A chain case in a parts feeder is closed by a flat sheet cover that lies on the top edge of its wall. The cover comes off whenever the chain is greased, every 1,000 hours. We need the small piece inside the wall that each cover screw holds on to. There are eight in a case, so 480 a year.

The wall is upright stainless sheet, 1.5 mm thick, and straight where these pieces go. The cover is 1.5 mm thick, with 5.5 mm holes for M4 screws, 12 mm in from the wall's inner face. Screws go in from above, and nobody can hold a nut inside. The chain runs below, with its top 26 mm under the cover.

The piece only bears the screw's pull and some shaking. It is dry there, apart from chain grease.

Each screw needs a fixed thread 12 mm from the wall, just under the cover. A small angle of 2 mm stainless 304 gives that. It is laser-cut and folded once, and its upright leg is welded to the wall, which is stainless too.

Two millimetres would hold fewer than three turns of an M4 thread, too few for a screw that is undone so often. So the level leg has a 5.4 mm hole for a pressed-in M4 nut, which also needs no holding. It must be the hardened stainless kind made for stainless sheet, as an ordinary one is too soft to bite into 304.

Both legs are 20 mm long and the clip is 20 mm wide. The level leg thus goes on 8 mm past the hole's centre. On the other side, 4 mm of flat sheet lies between the nut and the bend, so the nut seats squarely. The upright leg ends 6 mm above the chain.

The clip's top is set level with the wall's edge, so that the cover rests on both. The cover's wide holes take up small errors in welding.

The part in build123d (millimetres):

```python
"""Case clip. The face x = 0 lies on the wall, and z = 0 under the cover."""

import math
from build123d import *

SHEET = 2
CLIP = 20
CLIP_HOLE_AT = 12
Z = Vector(0, 0, 1)
LOW = (Align.CENTER, Align.CENTER, Align.MIN)
CLINCH_HOLE = 5.4


def sin(a):
    return math.sin(math.radians(a))


def tan(a):
    return math.tan(math.radians(a))


def on(at, way=Z):
    """A place at a point, with its z along way."""
    return Location(Plane(origin=Vector(at), z_dir=Vector(way)))


def rounded(points):
    """Start, middle and end of the arc at each corner (x, y) or (x, y, radius)."""
    corners = []
    for before, here, after in zip(points[-1:] + points[:-1], points, points[1:] + points[:1]):
        p, r = Vector(*here[:2]), here[2] if len(here) > 2 else 0
        a, b = (Vector(*before[:2]) - p).normalized(), (Vector(*after[:2]) - p).normalized()
        half = a.get_angle(b) / 2
        corners.append((p + a * (r / tan(half)), p + (a + b).normalized() * (r / sin(half) - r), p + b * (r / tan(half))) if r else (p, p, p))
    return corners


def outline(points):
    """A face from corners (x, y) or (x, y, radius)."""
    corners, edges = rounded(points), []
    for (start, middle, end), following in zip(corners, corners[1:] + corners[:1]):
        if start != end:
            edges.append(Edge.make_three_point_arc(start, middle, end))
        if (following[0] - end).length > 1e-6:
            edges.append(Edge.make_line(end, following[0]))
    face = Face(Wire(edges))
    return face if face.normal_at().Z > 0 else -face


def folded(points, t, r):
    """The section of a sheet of thickness t whose middle runs through points, with bends of inside radius r."""
    ways = [(Vector(*b) - Vector(*a)).normalized() for a, b in zip(points, points[1:])]
    left, right = [], []
    for p, a, b in zip(points, ways[:1] + ways, ways + ways[-1:]):
        out, bend = Z.cross(a + b) * (t / 2 / (1 + a.dot(b))), a.cross(b).Z
        radii = (0, 0) if abs(bend) < 1e-9 else (r, r + t) if bend > 0 else (r + t, r)
        left.append((p[0] + out.X, p[1] + out.Y, radii[0]))
        right.append((p[0] - out.X, p[1] - out.Y, radii[1]))
    return outline(left + right[::-1])


def boss(points, d, way, length, mode=Mode.ADD):
    """Adds rounds that start at points and run along way."""
    with Locations(*[on(p, way) for p in points]):
        Cylinder(d / 2, length, align=LOW, mode=mode)


def drill(points, d, way, depth):
    boss(points, d, way, depth, Mode.SUBTRACT)


def prism(face, plane, start, end, mode=Mode.ADD):
    """Extrudes a face, drawn on a plane, between two distances from it."""
    extrude(plane.offset(start) * face, end - start, dir=plane.z_dir, mode=mode)


with BuildPart() as clip:
    prism(folded([(-SHEET / 2, -CLIP), (-SHEET / 2, -SHEET / 2), (-CLIP, -SHEET / 2)], SHEET, SHEET), Plane.XZ, -CLIP / 2, CLIP / 2)
    drill([(-CLIP_HOLE_AT, 0, 0)], CLINCH_HOLE, -Z, SHEET)

result = clip.part
```
